Pellets leave a feed mill through an opening in the side of its housing, at 80 kg/h. They need a chute that drops them clear of gear case and base, into a bucket or sack held under it.

Measure outward from the front face of the housing's spout, and up from the floor of the opening. The spout is 100 mm wide with flat sides. Each side has two M6 threads, 10 mm behind the front face, at heights 16 and 30. The opening is 84 mm wide and 42 mm high.

Gear case and base below reach up to 45 mm out from the face; a wheel near the ground stands further out. The top of the gear case lies 76 mm below the opening's floor. A knife reaches in through the top of the opening. Its screws sit above, 53 mm over the opening's floor, and are set with a spanner from the front, so leave access to them.

The load is only the pellets, 22 g/s, thrown out by a rotor whose rim turns 13 mm behind the spout's front face. Hands will touch the edges. Our tumbler takes pieces up to 300 mm. Make 1,000 a year.

The load is next to nothing, so thin sheet will do: 1.5 mm DC01, laser-cut, with a flat floor and two cheeks folded up. It and its roof are tumbled, because hands meet their edges, then welded and painted.

The cheeks go over the spout's sides. The floor is 101 mm wide inside, because 100 mm, the same as the spout, would leave no play for paint and casting; the screws draw the cheeks in. The cheeks reach back far enough to take two screws each, and no separate bracket is needed.

The floor starts 1 mm in front of the spout and 5 mm below the opening, so pellets fall onto it and find no edge to catch on. It slopes at 27°. Pellets slide as long as their friction is below tan 27° = 0.51.

It runs 104 mm outward, so its lip stands 105 mm from the face, 60 mm clear of gear case and base. Within the chute's width the wheel reaches 89 mm out, so the lip clears that too, by 16 mm. Over its length the floor drops 53 mm.

The cheeks stand 44 mm above the floor's upper edge and hold in what the rotor throws; toward the lip they slope down to 18 mm above the floor.

An open chute would let a hand reach the rotor, 13 mm behind the spout's face. So a flat roof of the same sheet is welded onto the cheeks, and leaves a slot of 18 mm at the lip. ISO 13857 asks for 120 mm between a slot of up to 20 mm and the danger. The lip stands 118 mm out from the rotor and 58 mm below the opening's floor, which makes 131 mm; a lip 73 mm from the face would give only 96 mm. At 0.6 g/cm³ the pellets come at 37 cm³/s, and pass the slot at only 20 mm/s.

The roof starts 4 mm in front of the face, clear of the knife. That leaves a gap of 5 mm under the opening's top, too narrow for a finger to reach the rotor. The roof's seams leave its first 40 mm free, so that the screws can still draw the cheeks in. To clear a jam, stop the engine, undo the four screws and take the whole chute off. The knife's screws sit 14 mm above the cheeks' top, so the spanner still reaches them over the roof.

CAD program (CadQuery, mm):

```python
"""Chute. A roofed channel whose cheeks reach back over the spout; the origin is the floor's upper edge.

The constants in R and Z count from the housing's axis and foot: the spout's front face is at R 86, the opening's floor at Z 78.
"""

from math import cos, radians, sin
import cadquery as cq

SPOUT_W = 100
# Inside width, with play for paint and casting; the slot at the lip, too low for a hand; the roof's start, clear of the knife
CHUTE_W, CHUTE_SLOT, ROOF_X = 101, 18, 3
CHUTE_T, CHUTE_R, CHUTE_Z, CHUTE_RUN, CHUTE_SLOPE, CHUTE_SCREW_R, CHUTE_SCREW_Z = 1.5, 87, 73, 104, 27, 76, (94, 108)

t, half, slope = CHUTE_T, CHUTE_W / 2, radians(CHUTE_SLOPE)
floor = cq.Plane(origin=(0, 0, 0), xDir=(0, 1, 0), normal=(cos(slope), 0, -sin(slope)))
length = CHUTE_RUN / cos(slope)


def place(along, above):
    return along * cos(slope) + above * sin(slope), above * cos(slope) - along * sin(slope)


channel = (
    cq.Workplane(floor)
    .moveTo(-half - t, 90)
    .lineTo(-half - t, t)
    .tangentArcPoint((2 * t, -2 * t))
    .lineTo(half - t, -t)
    .tangentArcPoint((2 * t, 2 * t))
    .lineTo(half + t, 90)
    .lineTo(half, 90)
    .lineTo(half, t)
    .tangentArcPoint((-t, -t))
    .lineTo(-half + t, 0)
    .tangentArcPoint((-t, t))
    .lineTo(-half, 90)
    .close()
    .extrude(length + 1, both=True)
)

side = (
    cq.Workplane("XZ")
    .polyline([
        place(0, -t - 1), place(length, -t - 1), place(length, CHUTE_SLOT),
        (ROOF_X, 44), (-18, 44), place(-23, 3), place(0, 3),
    ])
    .close()
    .extrude(half + t, both=True)
    .edges(cq.selectors.NearestToPointSelector((-18, 0, 44)))
    .fillet(4)
)

screws = (
    cq.Workplane("XZ")
    .pushPoints([(CHUTE_SCREW_R - CHUTE_R, z - CHUTE_Z) for z in CHUTE_SCREW_Z])
    .circle(6.6 / 2)
    .extrude(SPOUT_W, both=True)
)

# The roof lies on the cheeks' sloping edges and is welded to them
lip_x, lip_z = place(length, CHUTE_SLOT)
fall = cq.Vector(lip_x - ROOF_X, 0, lip_z - 44)
roof = (
    cq.Workplane(cq.Plane(origin=(ROOF_X, 0, 44), xDir=fall, normal=(0, -1, 0)))
    .rect(fall.Length, t, centered=False)
    .extrude(half + t, both=True)
)

result = channel.intersect(side).cut(screws).union(roof)
```
